On landing, a spraying drone's splayed front legs try to spread. One level cross member ties them together.

- The legs' axes are 461.7 mm apart at its height, 300 mm below the frame.
- A split clamp on each leg has a seat for a 16 mm round member, from 18.7 to 38 mm inward of the leg's axis.
- A landing pushes each foot up with 235 N, 150 mm outboard of the leg's top. Treat the top as a pivot. A sideways knock can press the legs together with a like force.
- Weight is flown, so aim for under 100 g.
- Wet crops, mud and fertiliser.
- Quantity: 2,000 a year.

About the leg's top the foot's push makes 235 × 150 = 35 N m, which the member holds 300 mm lower with 118 N. That is a small pull, so the seats' 16 mm diameter and the weight decide the section.

A 16 × 1 mm tube has 47 mm² and sees 2.5 MPa. Pressed from the ends it buckles only near π²EI/L² = 5 kN, far above any knock. It weighs 54 g; a solid 16 mm bar would weigh about 230 g. Ordinary 6061 is ample, and a stronger alloy would bring nothing.

The seats' closed ends are 424.3 mm apart. Sawn to 423 mm, the tube drops in with about 0.6 mm free at each end and still has 19 mm in each clamp. It has no holes, since the clamps hold it by friction. Anodising finishes it.

CAD program (FreeCAD, mm):

```python
"""Brace."""

import math

import FreeCAD as App
import Part
from FreeCAD import Vector

THIN_WALL = 1
SKID_X = 272
SKID_Z = 13
SPLAY = 20
BRACE_Z, BRACE_D, BRACE_START = 126, 16, 19


def tan(degrees):
    return math.tan(math.radians(degrees))


def leg_x(z):
    return SKID_X - (z - SKID_Z) * tan(SPLAY)


BRACE_L = math.floor(2 * (leg_x(BRACE_Z) - BRACE_START))
d = BRACE_D
wall = THIN_WALL
length = BRACE_L

outer = Part.makeCylinder(d / 2, length)
inner = Part.makeCylinder(d / 2 - wall, length)

result = outer.cut(inner)
Part.show(result)
```
